Cables rise through the middle of a robot's turning base, and a holder on the turret must keep two bundles upright and apart there while the turret swings ±170°. With the base axis as datum and the turret's deck as zero height, an 18 mm wire loom stands on the left and a 17 mm bundle of welding cores on the right, over a well of 33 mm radius; two M5 threads in the deck lie 24 mm to the right, 46 and 68 mm behind the axis. Allow 50 N sideways from the twisting cables, leave no edge that cuts their covers, and plan for 450 a year.

The bundles need a wall between them and something to be tied to. One 3 mm blade of DC01, laser-cut with a single bend, does both.

- The blade is 22 mm wide and hangs over the well from deck height up to 42 mm.
- Two pairs of notches, 8 and 18 mm above the deck, keep the cable ties from sliding. Each bundle has its own height.
- An arm 16 mm deep leads back to the foot, high enough for the cables to spread beneath it.
- The arm is the weakest section: 50 N at 36 mm on 16 × 3² / 6 = 24 mm³ makes 75 MPa. The lower tie pulls 26 mm below the arm's middle, and this twist adds 50 × 26 / (0.29 × 16 × 3²) = 31 MPa of shear. Together that is √(75² + 3 × 31²) = 92 MPa, below the 140 MPa from which DC01 may yield.
- The foot, 42 × 26 mm, is bent to the right and takes both M5 screws outside the well.
- The piece is tumbled before zinc plating, which rounds the edges that the cable covers touch.

CAD program (build123d, mm):

```python
"""Cable carrier. x points forward, y up and z to the right; the base axis is the line x = z = 0, and the deck lies at y = 58."""

import math
from collections import namedtuple
from build123d import *

TURRET_ROOF = 58
LOUVRE_LONG = 52
LOUVRE_WIDE = 8
LOUVRE_HIGH = 4
WAYS = {"+X": (1, 0, 0), "-X": (-1, 0, 0), "+Y": (0, 1, 0), "-Y": (0, -1, 0), "+Z": (0, 0, 1), "-Z": (0, 0, -1)}


def spot(way, level, u=0, v=0):
    """The point at level along an axis; u and v are the other two of x, y, z."""
    return {"X": (level, u, v), "Y": (u, level, v), "Z": (u, v, level)}[way[-1]]


def seat(way, level, u=0, v=0, turn=0):
    """A frame at that point, with its z toward way and its x along u."""
    return Location(Plane(spot(way, level, u, v), spot(way, 0, 1, 0), WAYS[way])) * Rot(0, 0, turn)


def polar(r, angle, at=(0, 0)):
    return (at[0] + r * math.cos(math.radians(angle)), at[1] + r * math.sin(math.radians(angle)))


def cornered(*corners):
    """The outline of a polygon whose corners (u, v, r) are rounded."""
    circles = []
    for k, (u, v, r) in enumerate(corners):
        here = Vector(u, v)
        a, b = ((Vector(*corners[j][:2]) - here).normalized() for j in (k - 1, (k + 1) % len(corners)))
        centre = here + (a + b) * (r / abs(a.cross(b).Z))
        circles.append((centre.X, centre.Y, r if a.cross(b).Z < 0 else -r))
    return circles


def tangents(circles):
    """For each circle, the angles at which the outline meets it and leaves it."""
    leave = [math.degrees(math.atan2(b[1] - a[1], b[0] - a[0]) - math.acos((a[2] - b[2]) / math.dist(a[:2], b[:2]))) for a, b in zip(circles, circles[1:] + circles[:1])]
    return [(a, a + (b - a) % 360 - 360 * (c[2] < 0)) for c, a, b in zip(circles, leave[-1:] + leave, leave)]


def outline(circles, axis="Z", level=0, inset=0):
    if len(circles) == 1:
        return Wire.make_circle(circles[0][2] - inset, Plane(seat("+" + axis, level, *circles[0][:2])))
    arcs = [[spot(axis, level, *polar(c[2] - inset, t, c)) for t in (a, (a + b) / 2, b)] for c, (a, b) in zip(circles, tangents(circles))]
    edges = []
    for c, arc, following in zip(circles, arcs, arcs[1:] + arcs[:1]):
        edges += [Edge.make_three_point_arc(*arc)] if c[2] else []
        edges.append(Edge.make_line(arc[2], following[0]))
    return Wire(edges)


Panel = namedtuple("Panel", "shape holes taps flanges louvres", defaults=[(), (), (), ()])
Flange = namedtuple("Flange", "a b angle panel")
Sheet = namedtuple("Sheet", "t r panel")


def rounds(points, d):
    return [[(*p, d / 2)] for p in points]


def edge_frame(flange):
    return Pos(*flange.a) * Rot(0, 0, math.degrees(math.atan2(flange.b[1] - flange.a[1], flange.b[0] - flange.a[0])))


def bend_height(sheet, flange):
    return sheet.t + sheet.r if flange.angle > 0 else -sheet.r


def panels(sheet, panel=None, at=Location()):
    """Each panel with its place in the folded piece."""
    panel = panel or sheet.panel
    yield panel, at
    for flange in panel.flanges:
        h = bend_height(sheet, flange)
        yield from panels(sheet, flange.panel, at * edge_frame(flange) * Pos(0, 0, h) * Rot(flange.angle, 0, 0) * Pos(0, 0, -h))


def louvre_hood(z):
    """The room under a louvre that opens toward +y."""
    a, b, h = LOUVRE_LONG / 2, LOUVRE_WIDE / 2, LOUVRE_HIGH
    p = [(-a, -b, z), (a, -b, z), (a, b, z), (-a, b, z), (a - h, b, z + h), (h - a, b, z + h)]
    return Solid(Shell([Face(Wire.make_polygon([p[k] for k in side])) for side in ((3, 2, 1, 0), (0, 1, 4, 5), (1, 2, 4), (2, 3, 5, 4), (3, 0, 5))]))


def fold(sheet):
    """Adds the panels, bends, holes and louvres to the part that is being built."""
    for panel, at in panels(sheet):
        holes = [outline(hole) for hole in panel.holes] + [outline([(u, v, m / 2)]) for u, v, m in panel.taps]
        extrude(at * Face(outline(panel.shape), holes), sheet.t, dir=Plane(at).z_dir)
        for flange in panel.flanges:
            edge, long = Plane(at * edge_frame(flange)), math.dist(flange.a, flange.b)
            side = Face(Wire.make_polygon([edge.from_local_coords(p) for p in ((0, 0, 0), (long, 0, 0), (long, 0, sheet.t), (0, 0, sheet.t))]))
            revolve(side, Axis(edge.from_local_coords((0, 0, bend_height(sheet, flange))), edge.x_dir * flange.angle), abs(flange.angle))
        if panel.louvres:
            with Locations(*[at * Pos(*p) for p in panel.louvres]):
                add(louvre_hood(sheet.t))
                add(louvre_hood(0), mode=Mode.SUBTRACT)


CARRIER_SCREWS = [(-46, -24), (-68, -24)]


def tab(long, high, r=3):
    return cornered((0, 0, 0), (long, 0, 0), (long, high, r), (0, high, r))


CARRIER_T, CARRIER_SIDE, CARRIER_HALF, CARRIER_FOOT = 3, 0, 11, (-78, -36)
CARRIER_KNEE, CARRIER_TOP, CARRIER_TIES = TURRET_ROOF + 2 * CARRIER_T, TURRET_ROOF + 42, (TURRET_ROOF + 8, TURRET_ROOF + 18)
CARRIER_EDGE = [(CARRIER_HALF, TURRET_ROOF, 3)] + [(CARRIER_HALF - u, z + v, 0.8) for z in CARRIER_TIES for u, v in ((0, -3), (2.5, -3), (2.5, 3), (0, 3))]
CABLE_CARRIER = Sheet(CARRIER_T, CARRIER_T, Panel(
    cornered(*CARRIER_EDGE, (CARRIER_HALF, CARRIER_TOP, 12), (-45, CARRIER_TOP, 20), (CARRIER_FOOT[0], CARRIER_KNEE + 16, 8), *[(u, CARRIER_KNEE, 0) for u in CARRIER_FOOT],
             (CARRIER_FOOT[1], CARRIER_TOP - 16, 4), (-CARRIER_HALF, CARRIER_TOP - 16, 3), *[(-u, v, r) for u, v, r in CARRIER_EDGE[::-1]]),
    flanges=[Flange(*[(u, CARRIER_KNEE) for u in CARRIER_FOOT[::-1]], 90, Panel(
        tab(CARRIER_FOOT[1] - CARRIER_FOOT[0], 26, 6), rounds([(CARRIER_FOOT[1] - x, CARRIER_SIDE - 2 * CARRIER_T - y) for x, y in CARRIER_SCREWS], 5.5)))]))

with BuildPart() as carrier:
    fold(CABLE_CARRIER)

result = carrier.part
```
